This is the sole of one corner of a motion platform's triangular steel base. It joins the corner's walls to an anchor plate on the roof frame.

Datum: the middle of the corner's front face, x along it, y inward.

- Walls above, 6 mm thick: front face at y = 0, 290 wide; back face at y = 222; the side faces run out at 30° to y, from x = ±145 at the front.
- The anchor plate below is tapped M10 at (±78, -33) and (±232, 106). Cap screw heads are 16 across and need a key from above.
- The anchor plate has a 30 mm drain at (0, 140), which must stay open to the corner's inside.
- Load: at worst 38 kN, down or up, in an emergency stop.
- Outdoors, in rain.
- Ninety are needed each year.

All four screws lie outside the walls, so the plate has to reach out to them. In front it runs on as a tongue to y = -60. At the sides two lugs reach x = ±250, which leaves 18 mm from each lug screw's centre to the edges. Elsewhere the outline follows the walls.

Pressing loads go straight through from wall to anchor plate. Lifting is what bends the plate. If the two front screws hold half of 38 kN, 33 mm ahead of the wall, the bending stress along the 290 mm wall line is 19,000 x 33 / (290 x 12² / 6) = 90 MPa at 12 mm thickness. That suits S235.

A 150 mm window at (0, 112) spans y = 37 to 187, so it clears the whole drain and lets out any water that gets into the corner.

Outline and window are laser-cut. The 11 mm screw holes are drilled after the base is welded, because welding moves the corners relative to each other.

The part in OpenSCAD (millimetres):

```openscad
// Foot plate.

$fn = 192;

TAN30 = tan(30);
CLEARANCE = 11;  // M10

CORNER_W = 290;
CORNER_D = 222;
FOOT_T = 12;
FOOT_TONGUE = 60;
FOOT_LUG_X = 250;
FOOT_LUG_Y = 88;
FOOT_BOLTS = [[78, -33], [232, 106], [-232, 106], [-78, -33]];
FOOT_WINDOW_D = 150;  // opens the corner to its drain
FOOT_WINDOW_Y = 112;

// A closed outline from its right half.
function mirrored(points) =
    concat(points, [for (i = [len(points) - 1 : -1 : 0]) [-points[i].x, points[i].y]]);

// Half the width of a corner, so far in from its face.
function corner_half(depth) = CORNER_W / 2 + depth * TAN30;

FOOT_OUTLINE = mirrored([
    [corner_half(-FOOT_TONGUE), -FOOT_TONGUE],
    [corner_half(FOOT_LUG_Y), FOOT_LUG_Y],
    [FOOT_LUG_X, FOOT_LUG_Y],
    [FOOT_LUG_X, (FOOT_LUG_X - CORNER_W / 2) / TAN30],
    [corner_half(CORNER_D), CORNER_D]
]);

module plate() {
    linear_extrude(height = FOOT_T)
        difference() {
            polygon(FOOT_OUTLINE);
            translate([0, FOOT_WINDOW_Y])
                circle(d = FOOT_WINDOW_D);
            for (p = FOOT_BOLTS)
                translate(p)
                    circle(d = CLEARANCE);
        }
}

plate();
```
